- Right-handed propeller for the starboard and vertical thrusters of an underwater drone that does 2 m/s: 4,000 a year.
- It sits on the flat end of a rotor cap (z = 0), over a 4 mm shaft. The shaft has an M4 thread from z = 10 to z = 18 for a lock nut about 5 mm high.
- The cap offers two holes, 2.5 mm across and 4 mm deep, opposite each other at radius 5.
- It turns in a round passage whose smallest bore is 55.2 mm.
- 0.08 Nm at 4,500 rpm, 0.11 Nm at peak, in both directions. Thrust about 14 N at rest.
- Fresh and salt water, with sand, weed and the odd pebble.

At 4,500 rpm, 75 turns a second, a pitch of 50 mm advances 3.75 m/s. That leaves enough slip to push at 2 m/s. The diameter is 53 mm: 1.1 mm of clearance at the tips keeps leakage low and still lets nylon swell.

Glass-filled nylon is tough enough for pebbles and stiff enough for thin tips. Blades are about 3.4 mm thick along the axis where they leave the hub and 1.3 mm at the tip. Their thickness is the same toward both edges, since they work both ways.

Each of the three blades covers 72°. Seen along the axis they don't overlap, so a plain two-plate mould releases them without slides.

Torque goes through two moulded dogs and not through the nut's friction. At peak each carries 0.11/(2 x 0.005) = 11 N, under 3 MPa in shear. The hub is 12 mm long, which leaves 6 mm of thread for the nut.

CAD program (CadQuery, mm):

```python
"""Right propeller."""

import math
import cadquery as cq

SHAFT_D = 4
DOG_R = 5
DOG_HOLE = 2.5
PROP_R, PROP_PITCH, BLADE_ANGLE, HUB_D, HUB_LENGTH = 26.5, 50, 72, 13, 12


def tan(angle):
    return math.tan(math.radians(angle))


def polar(radius, angle):
    return radius * math.cos(math.radians(angle)), radius * math.sin(math.radians(angle))


def turned(*profile):
    """A solid of revolution about z, from its corners (radius, z)."""
    return cq.Workplane("XZ").polyline(profile).close().revolve(360, (0, 0, 0), (0, 1, 0))


def post(diameter, foot, top):
    """A boss or pin along z, which has this diameter at its top and grows toward its foot."""
    return turned((0, foot), (diameter / 2 + abs(top - foot) * tan(1), foot), (diameter / 2, top), (0, top))


def blade_sections(hand):
    """Along the blade's helix from edge to edge: angle, height, tip radius, and thickness along the axis at root and tip."""
    for share, short, full in ((-1, 2.2, 0), (-0.75, 0.5, 0.5), (-0.5, 0.05, 0.8), (-0.25, 0, 0.95), (0, 0, 1), (0.25, 0, 0.95), (0.5, 0, 0.8), (0.75, 0, 0.5), (1, 0, 0)):
        angle = share * BLADE_ANGLE / 2
        yield hand * angle, HUB_LENGTH / 2 + PROP_PITCH * angle / 360, PROP_R - short, 1.5 + 2.1 * full, 0.9 + 0.4 * full


def lofted(sections):
    """A smooth solid through these polygons."""
    return cq.Workplane(obj=cq.Solid.makeLoft([cq.Wire.makePolygon(section, close=True) for section in sections]))


def blade_shadow(hand, reach):
    """All that lies under a blade's middle, out to this radius."""
    return lofted([[(*polar(r, angle), z) for r, z in ((4, -20), (reach, -20), (reach, height), (4, height))] for angle, height, *_ in blade_sections(hand)])


hand = 1

blade = lofted([
    [(*polar(r, angle), height + z) for r, z in ((5, -at_root / 2), (tip, -at_tip / 2), (tip, at_tip / 2), (5, at_root / 2))]
    for angle, height, tip, at_root, at_tip in blade_sections(hand)
])

screw = post(HUB_D, 0, HUB_LENGTH)
shadow = blade_shadow(hand, HUB_D)
for turn in (0, 120, 240):
    screw = screw.cut(shadow.rotate((0, 0, 0), (0, 0, 1), turn))
screw = screw.union(post(HUB_D - 0.5, HUB_LENGTH, 0))  # under the blades the hub has its draft the other way
for turn in (0, 120, 240):
    screw = screw.union(blade.rotate((0, 0, 0), (0, 0, 1), turn))
dog = turned((0, -2.5), (DOG_HOLE / 2 - 0.4, -2.5), (DOG_HOLE / 2 - 0.1, -2.1), (DOG_HOLE / 2 - 0.08, 0), (0, 0))
for x in (DOG_R, -DOG_R):
    screw = screw.union(dog.translate((x, 0, 0)))
screw = screw.cut(turned((0, 0), (SHAFT_D / 2 + 0.5, 0), (SHAFT_D / 2 + 0.18, 0.4), (SHAFT_D / 2 + 0.06, HUB_LENGTH), (0, HUB_LENGTH)))

result = screw
```
